A motor leaves the works with its ground shaft end bare and its key fitted. This cover protects both until the motor is installed.

- The shaft end is 32 mm across and 58 mm long, from a 38 mm shoulder to its tip.
- The key is 10 mm wide and stands 3 mm out of the shaft, from 6.5 to 51.5 mm in front of the shoulder.
- The cover must keep the key from dropping out, and stay on when the motor is lifted or laid on its side.
- It goes on and comes off by hand, without tools, and must not scratch the ground seat.
- The transport box leaves 90 mm in front of the shoulder.
- It should be easy to see, so that nobody starts the motor with it on.
- 10,000 a year.

A soft skin that stretches over the shaft needs no fastening and cannot scratch it. TPE, 1.2 mm thick and coloured red, does this and moulds over a plain core.

The room is 32.7 mm across at the mouth and narrows by 0.5° a side to 31.7 mm at the shaft's tip. The cap slides on easily and grips only over the last part, so a hand can pull it off again.

A swell along one side makes room for the key, with 0.5 mm above it at the mouth and less toward the tip, as the draft closes in. It slopes away at the key's end, so the key stays covered and cannot drop out.

The mouth stops 1 mm short of the shoulder. Beyond the shaft's tip the cap tapers to a round nose. At 76 mm long, it ends 77 mm from the shoulder, inside the box.

The part in CadQuery (millimetres):

```python
"""Shaft cap."""

import math
import cadquery as cq

SHAFT_D, SHAFT_L = 32, 58  # shaft end of DIN 748, k6
KEY_W, KEY_H, KEY_L, KEY_SEAT, KEY_X = 10, 8, 45, 5, 29  # DIN 6885 A
CAP_L, CAP_NOSE, CAP_X, CAP_DRAFT, CAP_TAPER = 76, 10, 1, 0.5, 6
CAP_WALL, CAP_GRIP = 1.2, 0.3


def slope(degrees):
    return math.tan(math.radians(degrees))


def outline(points):
    """A closed outline through (u, v) or (u, v, corner radius)."""
    sketch = cq.Sketch().polygon([p[:2] for p in points + points[:1]])
    for u, v, radius in [p for p in points if len(p) == 3]:
        corner = cq.selectors.NearestToPointSelector((u, v, 0))
        sketch = sketch.reset().vertices(corner).fillet(radius)
    return sketch.reset()


def half_section(points):
    """The (r, z) section of a round piece."""
    return cq.Workplane("XZ").placeSketch(outline(points))


def shaft_cap_form(wall):
    """The room in the shaft cap, or with its wall the outside; z = 0 is the mouth."""
    mouth = (SHAFT_D - CAP_GRIP) / 2 + (SHAFT_L - CAP_X) * slope(CAP_DRAFT) + wall
    length = CAP_L - CAP_WALL + wall
    key_top, key_side = SHAFT_D / 2 - KEY_SEAT + KEY_H + 0.5 + wall, KEY_W / 2 + 0.3 + wall / 2
    # the swell over the key
    swell = (
        cq.Workplane("XY")
        .placeSketch(outline([(9, -mouth + 3.5, 1), (key_top, -key_side, 2 + wall), (key_top, key_side, 2 + wall), (9, mouth - 3.5, 1)]))
        .extrude(SHAFT_L - CAP_X + wall, taper=CAP_DRAFT)
    )
    ramp = KEY_X + KEY_L / 2 - CAP_X + wall / 3
    above = half_section(
        [(key_top + 1, ramp - 2), (SHAFT_D, ramp - 2), (SHAFT_D, SHAFT_L + wall), (mouth - 2, SHAFT_L - CAP_X + wall)]
    ).revolve(360, (0, 0, 0), (0, 1, 0))
    # it narrows past the shaft's end, to a round nose
    neck = SHAFT_L - CAP_X + 1
    waist = mouth - neck * slope(CAP_DRAFT)
    body = half_section(
        [(0, 0), (mouth, 0), (waist, neck, 8), (waist - (length - neck) * slope(CAP_TAPER), length, CAP_NOSE - CAP_WALL + wall), (0, length)]
    ).revolve(360, (0, 0, 0), (0, 1, 0))
    return swell.cut(above).union(body)


result = shaft_cap_form(CAP_WALL).cut(shaft_cap_form(0))
```
